Between a robot's tool flange and a carton gripper goes one piece that carries the whole gripper. Datum is the tool axis, x along the gripper's beams. The flange has M10 threads on a 125 mm circle, every 60° from x, an 80 mm centring ring standing out 4 mm, and a 10 mm dowel standing out 9 mm at y = −62.5. Two beams, 40 mm wide with slots for M8 nuts along the top, lie at y = ±185. An air cylinder runs below along x, 27 mm to either side of the axis; its bracket needs two M6 threads at x = 57, y = ±22. A cable clamp (M6) and a distribution box (two M4, 116 apart) also need seats. Gripper and carton weigh 52 kg; the drive turns them with 360 N m. A cable loop slides over the long edges. 100 yearly.

A flat bar can bridge both beams, so I saw the plate from 203.2 × 12.7 mm aluminium stock to 400 mm. Only recess, holes and edges remain to be machined, and the bar's width and thickness stay as bought. At twice the 52 kg, each side carries about 510 N over 131 mm, from flange bolt to beam. The bending stress stays under 20 MPa, even across the recess for the centring ring.

An 80 mm recess, 4 mm deep, takes the centring ring, and a hole right through, reamed to 10 mm, the dowel. A blind hole 9 mm deep would be just as deep as the dowel stands out, so a dowel that is slightly long would hold the plate off the flange. In the through hole, the dowel ends 3.7 mm short of the underside. Of the six flange bolts I use four, at 60°, 120°, 240° and 300°. The other two would lie above the cylinder, where no key reaches.

Six M8 screws, at x = −75, 0 and 75, hold the beams and spread the turning load. Bracket, clamp and box are screwed into threads in the plate itself. The two long upper edges have 2 mm chamfers for the cable loop; the others are only broken.

CAD program (CadQuery, mm):

```python
"""Adapter plate."""

import math
import cadquery as cq

CLEAR = {3: 3.4, 4: 4.5, 5: 5.5, 6: 6.6, 8: 9, 10: 11, 12: 13.5, 16: 17.5}
LEAD_IN = 0.5
BRUSH_BREAK = 0.25


def polar(radius, angle, origin=(0, 0)):
    return origin[0] + radius * math.cos(math.radians(angle)), origin[1] + radius * math.sin(math.radians(angle))


def bolt_circle(diameter, count, start=0):
    return [polar(diameter / 2, start + 360 * k / count) for k in range(count)]


def grid(xs, ys):
    return [(x, y) for x in xs for y in ys]


def pair(apart, middle=0):
    return middle - apart / 2, middle + apart / 2


TOOL_BOLTS, TOOL_DOWEL, TOOL_RECESS = bolt_circle(125, 6), polar(62.5, -90), 80  # ISO 9409-1-125-6-M10
GRIPPER_BOLTS = TOOL_BOLTS[1:3] + TOOL_BOLTS[4:]  # the four that a key reaches beside the cylinder
BEAMS = pair(370)
ADAPTER, ADAPTER_T, ADAPTER_SCREWS = (203.2, 400), 12.7, grid((-75, 0, 75), BEAMS)
CYLINDER_X = 30
FOOT_SCREWS = [(27, -22), (27, 22)]
HUB_BOX_AT = (0, -135)
HUB_BOX_SCREWS = grid(pair(116), [0])
LOOP_CLAMP = (40, 110)
LOOP_EDGE = 2  # chamfer on the edges that the tool loop slides over

plate = (
    cq.Workplane("XY")
    .box(*ADAPTER, ADAPTER_T, centered=(True, True, False))
    .edges("|Y and >Z").chamfer(LOOP_EDGE)
    .edges("|Y and <Z").chamfer(BRUSH_BREAK)
    .faces("|Y").edges().chamfer(BRUSH_BREAK)
)

# Bore with a lead-in
plate = (
    plate.faces(">Z").workplane(origin=(0, 0, 0))
    .hole(TOOL_RECESS, 4)
    .faces(">Z").edges("%CIRCLE").chamfer(LEAD_IN)
)

# Threads at their major diameter
plate = (
    plate.faces(">Z").workplane(origin=(0, 0, 0))
    .pushPoints(ADAPTER_SCREWS).hole(CLEAR[8])
    .pushPoints([TOOL_DOWEL]).hole(10)  # reamed right through, so that a long dowel can't hold the plate off the flange
    .pushPoints(GRIPPER_BOLTS).hole(CLEAR[10])
    .pushPoints([(CYLINDER_X + x, y) for x, y in FOOT_SCREWS] + [LOOP_CLAMP]).hole(6)
    .pushPoints([(HUB_BOX_AT[0] + x, HUB_BOX_AT[1] + y) for x, y in HUB_BOX_SCREWS]).hole(4)
)

result = plate
```
